A drone's payload box needs its top panel. The user slides it 3.6 mm rearward and lifts it off, often with cold hands.

Datum: the centre of the box's top.
- The walls' top edges form a rectangle 61.9 mm wide and 96 mm long outside.
- A guide frame, 3 mm thick, is glued beneath the panel. It is 56.8 mm wide and runs from 42.2 mm behind the centre to 45.8 mm ahead.
- The frame carries magnets. Four hooks pass through it and are glued to the panel's underside.
- Keep the panel within 70 × 100 mm.

It keeps dust off a 30 g medicine pack and has no other duty. Schools will cut and decorate their own. We supply 20,000 a year.

The frame does the guiding and holds the magnets, so the panel can stay a plain plate. That suits schools that want to decorate it. I cut it from 2 mm plywood by laser and paint it. The 3 mm frame glued beneath makes the edges 5 mm thick where the hooks pull, so the panel needn't be thicker.

It is 62.6 mm wide, which covers the walls with about 0.3 mm over on each side. This hides small errors in the glued box. The panel's front edge stands 2 mm above the wall, so fingertips can push it rearward. The length is 96 mm, level with both end walls when closed, so a lid that hasn't slid home shows at once.

There are no holes, so dust stays out and the hooks have an unbroken face for glue. The corners are rounded by 1.5 mm, because sharp plywood corners splinter with handling.

The part in FreeCAD (millimetres):

```python
"""Box lid."""

import FreeCAD as App
import Part
from FreeCAD import Vector

PLY = 2
BOX_Y = (-71.5, 24.5)
LID_HALF = 31.3
CORNER_R = 1.5

BOX_L = BOX_Y[1] - BOX_Y[0]
thickness = PLY

lid = Part.makeBox(2 * LID_HALF, BOX_L, thickness, Vector(-LID_HALF, -BOX_L / 2, 0))
corners = [
    e for e in lid.Edges
    if abs(e.Vertexes[0].Z - e.Vertexes[-1].Z) > thickness / 2
]
result = lid.makeFillet(CORNER_R, corners)
Part.show(result)
```
